The lowest plate of a 68 kg indoor robot ties battery, posts, rear casters and covers together. 3,000 a year. Datum: robot centre, x right, y rearward.

- Height: underside 43, top 47 above the floor. Covers' inner faces at x ±207, y ±242.
- Tyres 165 × 44 at x ±165, y 0, axle 82.5 up, moving 15 up and down and up to 7 forward.
- Casters swivel at (±140, −165) and (±140, 170), sweeping a radius of 61. The front pair rocks with the tyres, which shifts its swivel axes up to 12 forward and 11 back at this plate's height.
- Posts, 16 across, M6 screws from below: (±195, −100), (±70, −134), (±121, 80), (±182, 104).
- M4 points: (±50, 116 and 224) for the caster bridge, which brings up to 330 N; (±65, −214 and −166); (±76, ±65); (±80, ±231); (±198, −22 and 66).
- M6 rubber stops at (±121, 36).
- Axle screws at (±121, ±16) must be reached from below.
- Cooling air enters near (0, 170).

Much bolts to this plate, often from one side only, so I want threads in the plate itself. Steel 4 thick gives an M4 screw one diameter of thread without inserts, and its weight sits low. It is a flat laser-cut blank, tapped and powder coated.

The outline is what wheels and casters leave. Each corner is open, with edges at least 62 from the swivel against the 61 swept, also where the front casters have rocked forward or back. The front openings run on into the wheel slots, which leave 4 beside each tyre. Outside each wheel a strip 13.5 wide remains for the cover screws. It widens to 18.5 at its front end, where a 16 mm post stands.

Windows of 50 × 44 at the axles, which run into the wheel slots, let a hex key reach the motor screws from below. A 110 × 64 opening at the rear takes in air. The posts get eight clearance holes of 6.6. Twenty M4 and two M6 threads take the rest.

The part in FreeCAD (millimetres):

```python
"""Base plate. Its corners are open for the casters, and the front ones run on into the wheel slots."""

import math

import FreeCAD as App
import Part
from FreeCAD import Vector

WIDTH = 420
DEPTH = 490
HX, HY = WIDTH / 2, DEPTH / 2
WALL = 3
SIDES = (-1, 1)
SKIRT_Z = 40
BASE_T = 4
CLEAR = {3: 3.4, 4: 4.5, 5: 5.5, 6: 6.6}
BASE_Z = SKIRT_Z + WALL
WHEEL_D, WHEEL_W, TRACK = 165, 44, 330
PIVOT_X = 121
DROOP_Y = 36
CASTER_Y = 170
BRIDGE_FOOT = (50, 54)
STRAP_X = 76
STRAP_Y = 65
LUG_X = (80, 198)
LUG_Y = (231, 22)
DRIVER_Y = -190
DRIVER_HOLE = (65, 24)


def four(u, v, about=(0, 0)):
    return [(about[0] + a * u, about[1] + b * v) for a in SIDES for b in SIDES]


def pair(u, *vs):
    return [(s * u, v) for s in SIDES for v in vs]


POSTS = pair(195, -100) + pair(70, -134) + pair(PIVOT_X, 80) + pair(182, 104)
BRIDGE_SCREWS, DRIVER_SCREWS = four(*BRIDGE_FOOT, (0, CASTER_Y)), four(*DRIVER_HOLE, (0, DRIVER_Y))
RIM_SCREWS = four(LUG_X[0], LUG_Y[0]) + pair(LUG_X[1], -LUG_Y[1], 3 * LUG_Y[1])


def outline(*corners):
    """A polygon face of corners (x, y, radius), at the underside of the plate."""
    points = [Vector(x, y, BASE_Z) for x, y, r in corners]
    arcs = []
    for i, (x, y, r) in enumerate(corners):
        corner = points[i]
        back = (points[i - 1] - corner).normalize()
        ahead = (points[(i + 1) % len(points)] - corner).normalize()
        half = back.getAngle(ahead) / 2
        reach = r / math.tan(half)
        middle = corner + (back + ahead).normalize() * (r / math.sin(half) - r)
        arcs.append((corner + back * reach, middle, corner + ahead * reach))
    edges = []
    for i, arc in enumerate(arcs):
        edges.append(Part.Arc(*arc).toShape())
        edges.append(Part.LineSegment(arc[2], arcs[(i + 1) % len(arcs)][0]).toShape())
    return Part.Face(Part.Wire(edges))


def symmetric(*right):
    return outline(*right, *((-c[0], *c[1:]) for c in reversed(right)))


def pad(face):
    return face.extrude(Vector(0, 0, BASE_T))


def rects(w, h, spots, r):
    return [pad(outline(*((x + a * w / 2, y + b * h / 2, r) for a, b in ((-1, -1), (1, -1), (1, 1), (-1, 1)))))
            for x, y in spots]


def drill(d, spots):
    return [Part.makeCylinder(d / 2, BASE_T, Vector(x, y, BASE_Z)) for x, y in spots]


side, end, inner, outer, slot = HX - 5.5, HY - 5.5, (TRACK - WHEEL_W) / 2 - 4, (TRACK + WHEEL_W) / 2 + 4, WHEEL_D / 2 + 2.5
front = [(100, -end, 3), (100, -225, 6), (78, -203, 20), (78, -120, 20), (115, -83, 10), (inner, -83, 5)]
wheel = [(inner, slot, 6), (outer, slot, 6), (outer, -88, 3), (outer - 5, -93, 3), (outer - 5, -109, 5), (side, -109, 5)]
rear = [(side, 120, 5), (178, 120, 8), (166, 108, 20), (114, 108, 20), (78, 144, 20), (78, 203, 20), (100, 225, 6), (100, end, 3)]

plate = pad(symmetric(*front, *wheel, *rear))
cuts = rects(50, 44, pair(PIVOT_X + 7, 0), 5)  # the hub motors unbolt from below
cuts += rects(110, 64, [(0, CASTER_Y)], 10)  # air inlet
cuts += drill(CLEAR[6], POSTS)
cuts += drill(6, pair(PIVOT_X, DROOP_Y))
cuts += drill(4, BRIDGE_SCREWS + DRIVER_SCREWS + RIM_SCREWS + four(STRAP_X, STRAP_Y))

result = plate.cut(cuts)
Part.show(result)
```
